- Closes the rear of a servo motor's housing, holds the rear bearing and carries an encoder and its cover.
- Datum: housing's rear face, z = 0, rearward positive; angles from +x, lead side +y.
- Housing: 51 mm bore, four M3 threads on a 60 mm circle from 30°; splash-tight.
- Bearing: 22 × 7 mm, from z = -3.5. It slides endwise but must not creep round. A 60 N wave washer behind it needs 1.6 mm. Radial load 22 N.
- A 14 mm encoder socket turns from z = 7.5.
- Encoder foot: lies at z = 17.2, two M2.5 screws at x = ±25.
- Cover: mouth at z = 8.2, 65 mm square with cut corners, four M3 screws on a 64 mm circle at 45°, each with a 5.6 mm socket round it, 1.5 mm deep in the mouth; its gasket is to be squeezed from 1.5 to 1.2 mm.
- Earth: a 1.4 mm wire arrives at y = 18.5 and needs an M3 ring lug on bare metal.
- 20,000 a year.

So many heights on one plate point to a die casting, here in A380, with everything drawn along the axis so the die needs no slide. The spigot and bearing seat are turned in one chucking, which puts the bearing on the housing's axis.

The plate is 7 mm thick, which leaves 1.2 mm to the cover's mouth for the gasket. Four bosses rise 1.5 mm past that mouth: the cover centres on them and stops on them, so the squeeze is set by metal. Inside the rim a tray is sunk to a 3.5 mm floor. Two posts stand on full-height webs beside it and reach up to the encoder's foot.

One O-ring groove on the spigot seals the housing. The four screws into the housing lie outside that ring and their holes open into the tray, so they must be self-sealing, with an O-ring under each head; plain screws would let splash through to the encoder. Another groove in the bearing seat lets a ring drag on the bearing, which stops creep but still lets it slide. A pad 1.5 mm above the tray's floor is milled bare for the earth lug, 19 mm from a 6 mm hole for the wire and its seal.

The model, in CadQuery:

```python
"""Rear bracket."""

import cadquery as cq
from math import cos, radians, sin, tan

lead_in = 0.5
stock = 0.5  # left on cast faces that are machined
cast_fillet, root_fillet = 1, 0.5
outer_draft, inner_draft = 1.5, 3
spigot_play = 0.03  # off the spigot
m2_5 = 2.5
m3 = 3
m3_clear = 3.4
rear_bearing = (8, 22, 7)  # 608-2Z
frame = 65
flange_t = 5.5
tie_circle, tie_angle = 60, 30  # the screws of flange and bracket
boss_wall = 3  # round the bearing seats
rib_w = 6.5
spigot_h, spigot_wall = 3.5, 2.7
o_groove_z = 0.8  # from the seating face to the groove
o_groove_w = 1.3
o_groove_depth = 0.8
housing_len = 67
rear_bore = 51
bracket_at = flange_t + housing_len
bracket_t, bracket_flat, bracket_corner_r = 7, 39, 2
bracket_floor = 3.5
rim, lobe_w = 3, 8.2  # the sealing land of bracket, gasket and cover, which runs inside the screws
bracket_hole = 13.5
wave_room = 1.6
creep_groove_z = 2.5  # an O-ring keeps the sliding outer ring from creeping round
cover_circle = 64
cover_boss_d = 5.2
cover_pilot = 1.5
post_circle, post_d = 50, 6
post_thread, post_drill = 6.5, 8  # depths
earth_r, earth_angle, earth_pad_d, earth_pad_h = 19.5, 150, 7, 1.5  # a pad in the tray, milled bare for the earth lug
earth_hole_r, earth_hole_d = 18.5, 6  # in line with the power gland; the lug passes through it
gasket_gap = 1.2
encoder_at = 90
foot_t = 0.3


def lean(depth, angle):
    return depth * tan(radians(angle))


def polar(radius, angle):
    return radius * cos(radians(angle)), radius * sin(radians(angle))


def level(z):
    return cq.Workplane("XY", origin=(0, 0, z))


def revolved(points):
    """The solid of revolution about z, from corners (r, z)."""
    return cq.Workplane("XZ").polyline(points).close().revolve(360, (0, 0, 0), (0, 1, 0))


def octagon(across, flat, radius):
    """A square with its corners cut so that each side keeps the length flat."""
    return (
        cq.Sketch()
        .rect(across, across)
        .vertices().chamfer((across - flat) / 2)
        .reset()
        .vertices().fillet(radius)
        .reset()
    )


def room_mouth(post_web_w):
    """The inner edge of the sealing land. A lobe at each corner keeps the cover's screw outside the seal."""
    return (
        cq.Sketch()
        .rect(frame - 2 * rim, frame - 2 * rim)
        .vertices().chamfer((frame - bracket_flat) / 2 - rim + lean(rim, 22.5))
        .reset()
        .parray(cover_circle / 2 + lobe_w / 2, 45, 360, 4)
        .rect(2 * lobe_w, lobe_w, mode="s")
        .reset()
        .parray(post_circle / 2 + post_web_w / 2, 0, 360, 2)
        .rect(2 * post_web_w, post_web_w, mode="s")
        .reset()
        .vertices().fillet(2 * cast_fillet)
        .reset()
    )


def spigot_outline(bore):
    """(r, distance from the seating face) along a spigot for this bore, without its groove."""
    r = (bore - spigot_play) / 2
    return [(r, 0), (r, spigot_h - lead_in), (r - lead_in, spigot_h)]


def ring_pocket(inner, outer, rib_angle, mouth):
    """The cast pocket between a bearing's boss and the spigot, from z = mouth to its floor at z = 0."""
    outline = (
        cq.Sketch()
        .circle(outer)
        .circle(inner, mode="s")
        .push([(outer / 2, 0)])
        .rect(outer + 1, rib_w, mode="s")
        .reset()
        .vertices().fillet(2 * cast_fillet)
        .reset()
    )
    return (
        level(mouth)
        .placeSketch(outline)
        .extrude(-mouth, taper=inner_draft)
        .faces(">Z").edges().fillet(cast_fillet)
        .rotate((0, 0, 0), (0, 0, 1), rib_angle)
    )


def o_groove(bore, face, way):
    near, far = face + way * o_groove_z, face + way * (o_groove_z + o_groove_w)
    floor = bore / 2 - o_groove_depth
    return [(floor, near), (bore / 2, near), (bore / 2, far), (floor, far)]


def tapped(d, thread, drill, tap_drill):
    """The room of a blind tapped hole that runs toward -z: thread, run-out and drill point."""
    r = tap_drill / 2
    return revolved([(0, 0), (d / 2, 0), (d / 2, -thread), (r, -thread), (r, -drill), (0, -drill - lean(r, 20))])


wave_seat = rear_bearing[2] + wave_room - spigot_h
post_top, cover_boss_top = encoder_at - foot_t - bracket_at, bracket_t + gasket_gap + cover_pilot
earth_pad_top = bracket_floor + earth_pad_h
bracket_front = spigot_outline(rear_bore)
bracket_bore = [
    (rear_bearing[1] / 2 + lead_in, -spigot_h), (rear_bearing[1] / 2, -spigot_h + lead_in),
    (rear_bearing[1] / 2, wave_seat), (bracket_hole / 2, wave_seat),
]
creep_groove = [
    (rear_bearing[1] / 2 + depth, creep_groove_z - spigot_h + along)
    for depth, along in ((0, 0), (o_groove_depth, 0), (o_groove_depth, o_groove_w), (0, o_groove_w))
]


def bracket_tray(boss_r, post_web_w):
    """The room behind the sealing land, round the bearing's boss."""
    depth = bracket_t - bracket_floor
    mouth = room_mouth(post_web_w).faces().val().outerWire()
    floor = mouth.offset2D(-lean(depth, inner_draft), "intersection")[0]
    room = cq.Solid.makeLoft([
        mouth.translate(cq.Vector(0, 0, bracket_t)),
        floor.translate(cq.Vector(0, 0, bracket_floor)),
    ])
    boss = level(bracket_floor).circle(boss_r + lean(depth, inner_draft)).extrude(depth, taper=inner_draft)
    return cq.Workplane(obj=room).cut(boss).faces("<Z").edges().fillet(root_fillet)


def bracket_casting():
    face, tip = -stock, -spigot_h - stock
    boss_r = rear_bearing[1] / 2 + boss_wall
    spigot_r, inner_r = rear_bore / 2 + stock, rear_bore / 2 - spigot_wall
    post_foot_d = post_d + 2 * lean(post_top - bracket_t, outer_draft)

    plate = (
        level(face)
        .placeSketch(octagon(frame, bracket_flat, bracket_corner_r))
        .extrude(bracket_t - face, taper=outer_draft)
    )
    spigot = level(tip).circle(spigot_r).extrude(-tip)
    # pad for the earth lug
    pad = (
        level(bracket_floor)
        .pushPoints([polar(earth_r, earth_angle)])
        .circle(earth_pad_d / 2)
        .extrude(earth_pad_h + stock, taper=inner_draft)
    )
    # bosses for the cover's screws
    bosses = (
        level(bracket_t)
        .polarArray(cover_circle / 2, 45, 360, 4)
        .circle(cover_boss_d / 2)
        .extrude(cover_boss_top - bracket_t, taper=outer_draft)
    )
    # posts for the encoder's foot
    posts = (
        level(bracket_t)
        .polarArray(post_circle / 2, 0, 360, 2)
        .circle(post_foot_d / 2)
        .extrude(post_top + stock - bracket_t, taper=outer_draft)
    )
    return (
        plate
        .union(spigot)
        .cut(ring_pocket(boss_r - 0.2, inner_r, earth_angle, tip))  # the rib takes the earth screw
        .cut(bracket_tray(boss_r, post_foot_d + 3 * root_fillet))
        .union(pad)
        .union(bosses)
        .union(posts)
        .edges()
        .filter(
            lambda e: e.geomType() == "CIRCLE"
            and abs(e.radius() - post_foot_d / 2) < 1e-3
            and abs(e.Center().z - bracket_t) < 1e-3
        )
        .fillet(root_fillet)
    )


post_hole = tapped(m2_5, post_thread, post_drill, 2.05)
turned = [(frame, post_top), (frame, 0), *[(r, -z) for r, z in bracket_front], *bracket_bore, (bracket_hole / 2, post_top)]
earth_at = polar(earth_r, earth_angle)

bracket = (
    bracket_casting()
    .intersect(revolved(turned))
    .cut(revolved(o_groove(rear_bore, 0, -1)))
    .cut(revolved(creep_groove))
    .cut(level(earth_pad_top).pushPoints([earth_at]).circle(earth_pad_d / 2).extrude(2 * stock))
    .copyWorkplane(level(post_top))
    .polarArray(tie_circle / 2, tie_angle, 360, 4)
    .hole(m3_clear)
    .polarArray(cover_circle / 2, 45, 360, 4)
    .hole(m3)
    .pushPoints([earth_at])
    .hole(m3)
    .pushPoints([(0, earth_hole_r)])
    .hole(earth_hole_d)
)
for x in (post_circle / 2, -post_circle / 2):
    bracket = bracket.cut(post_hole.translate((x, 0, post_top)))

result = bracket
```
